This cover closes the front half of a round robot's base and lets its laser scanner look out. Heights are from the floor, radii from the robot's upright axis, angles from the front.

- Below: a steel band, outside radius 246.3, up to a height of 147. It has screw places for M4 at 64 degrees either side, 141 high. A skirt of radius 250 ends at 95. From there up to 125 the band must stay bare, for its sensors.
- Above: the body, radius 200, begins at 322.5. The cover must come off forward without lifting it.
- A rear cover meets it at the sides; leave 1 mm between them.
- The scanner's axis is 200 ahead of the robot's. Its head is 50 across at its top, 266 high. It needs a clear view 25 high, centred at 248, over 140 degrees.
- Stay within a radius of 255.
- Knocks, daily wiping, peroxide, UV-C.
- 200 a year.

At 200 a year a large double-curved cover suits vacuum forming. I form ABS in a hollow tool, in one with the rear half, and part them at the sides so that their shapes agree. The draw stretches the sheet to about 2.1 times its area, so I start from 6 mm sheet and stretch it first with a plug: that leaves about 2.8 mm on average, near the 3 mm drawn, where 3 mm sheet would leave only 1.4 mm. The rim stays thickest, so its lowest 16 mm is milled inside to 3 mm, to clear the band, which reaches 14 mm up inside it. White paint shields the plastic from UV-C.

The wall falls from a radius of 250 mm to 248 mm over its lower 87 mm, which gives draft, then flares in to 200 mm under the body. At a height of 266 mm the flare has come in to about 221 mm, but the scanner's top reaches 225 mm. A small round hood, centred 150 mm ahead of the axis, bulges out over it.

The view is a slot from 234 to 262 mm, 28 mm high and at full depth over 140 degrees. A disc cutter makes it, so its ends run out round. Two countersunk M4 holes at 64 degrees hold the cover to the band, and with them undone it comes away forward.

CAD program (build123d, mm):

```python
"""Front base cover."""

import math
from build123d import *

WALL = 3
BASE_R, BODY_R = 250, 200
SEAM = 0.5
BAND_HIGH = 133
WAIST_Z = 322
COVER = [(BASE_R, BAND_HIGH), (248, 220, 25), (201, 301, 60), (BODY_R, WAIST_Z)]
SLOT_LOW, SLOT_HIGH, SLOT_ARC, SLOT_R, SLOT_DISC = 234, 262, 140, 255, 80
HOOD_Y, HOOD = -150, [(90, 226), (88, 272, 14), (48, 304, 60), (0, 312)]
BRACKETS = (64, 116, 244, 296)
COVER_SCREW_Z = 141
CLEAR = {3: 3.4, 4: 4.5, 5: 5.5, 6: 6.6, 8: 9}  # ISO 273 medium
FRONT = Rot(90, 0, 0)
CUT = Mode.SUBTRACT


def turn(angle):
    return Rot(0, 0, angle)


def polar(radius, angle):
    return radius * math.sin(math.radians(angle)), -radius * math.cos(math.radians(angle))


def ring(radius, angles):
    return [polar(radius, angle) for angle in angles]


def radial(angle, radius, z):
    """A place on a round wall, with its Z pointing outward and its Y upward."""
    return turn(angle) * Pos(0, -radius, z) * FRONT


def on_line(a, b, height):
    """The x at which the line from a to b has that height."""
    return a[0] + (b[0] - a[0]) * (height - a[1]) / (b[1] - a[1])


def outline(corners, plane=Plane.XY):
    """A closed sketch through corners, rounded where they have a radius."""
    points, stops = [Vector(*corner[:2]) for corner in corners], []
    for k, (corner, point) in enumerate(zip(corners, points)):
        back, ahead = (points[k - 1] - point).normalized(), (points[(k + 1) % len(points)] - point).normalized()
        reach = corner[2] / math.tan(math.radians(back.get_angle(ahead)) / 2) if corner[2:] else 0
        stops.append((point + back * reach, point + ahead * reach, -back))
    with BuildSketch(plane) as sketch:
        with BuildLine():
            for (_, last, _), (start, end, way) in zip(stops[-1:] + stops, stops):
                Line(last, start)
                if (end - start).length:
                    TangentArc(start, end, tangent=way)
        make_face()
    return sketch.sketch


def inset(corners, wall, level=False, closed=False):
    """The parallel of a run of corners, wall to its left. level keeps the ends at their heights, or on the axis."""
    points, out = [Vector(*corner[:2]) for corner in corners], []
    ways = [(b - a).normalized() for a, b in zip(points, points[1:] + points[:closed])]
    for k, (corner, point) in enumerate(zip(corners, points)):
        before, after = ways[k - 1 if closed else max(k - 1, 0)], ways[min(k, len(ways) - 1)]
        shift = Vector(-before.Y - after.Y, before.X + after.X) * (wall / (1 + before.dot(after)))
        if level and k in (0, len(ways)):
            shift -= after * (shift.Y / after.Y if point.X else shift.X / after.X)
        out.append((round(point.X + shift.X, 9), point.Y + shift.Y, *(r - wall * math.copysign(1, before.cross(after).Z) for r in corner[2:])))
    return out


def lathe(corners, mode=Mode.ADD):
    """Revolves a closed section (radius, z) about Z."""
    revolve(outline(corners, Plane.XZ), Axis.Z, mode=mode)


def spun(profile, wall=0):
    """The solid of revolution within a rising profile, wall inside it."""
    corners = inset(profile, wall, level=True)
    with BuildPart() as solid:
        lathe([*corners, *((0, end[1]) for end in (corners[-1], corners[0]) if end[0])])
    return solid.part


COVER_SCREWS = [radial(angle, on_line(*COVER[:2], COVER_SCREW_Z), COVER_SCREW_Z) for angle in BRACKETS]


def cover_body(wall=0, profile=COVER):
    with BuildPart() as body:
        add(spun(profile, wall))
        with Locations((0, HOOD_Y)):
            add(spun(HOOD, wall))
    return body.part


def cover_half(side):
    """The base cover parts at its sides, so that it comes off under the body"""
    with BuildPart() as cover:
        add(cover_body())
        add(cover_body(WALL), mode=CUT)
        split(bisect_by=Plane((0, side * SEAM, 0), z_dir=(0, side, 0)))
        sunk([place for place in COVER_SCREWS if place.position.Y * side > 0])
    return cover.part


def sunk(places):
    """Countersunk holes for M4 (ISO 10642) through a cover."""
    with Locations(*places):
        CounterSinkHole(CLEAR[4] / 2, 4.5, 6, 90)


with BuildPart() as cover:
    add(cover_half(-1))
    with BuildSketch(Plane.XY.offset(SLOT_LOW)):
        SlotArc(Edge.make_three_point_arc(*ring(SLOT_R, (-SLOT_ARC / 2, 0, SLOT_ARC / 2))), SLOT_DISC)
    extrude(amount=SLOT_HIGH - SLOT_LOW, dir=(0, 0, 1), mode=CUT)

result = cover.part
```
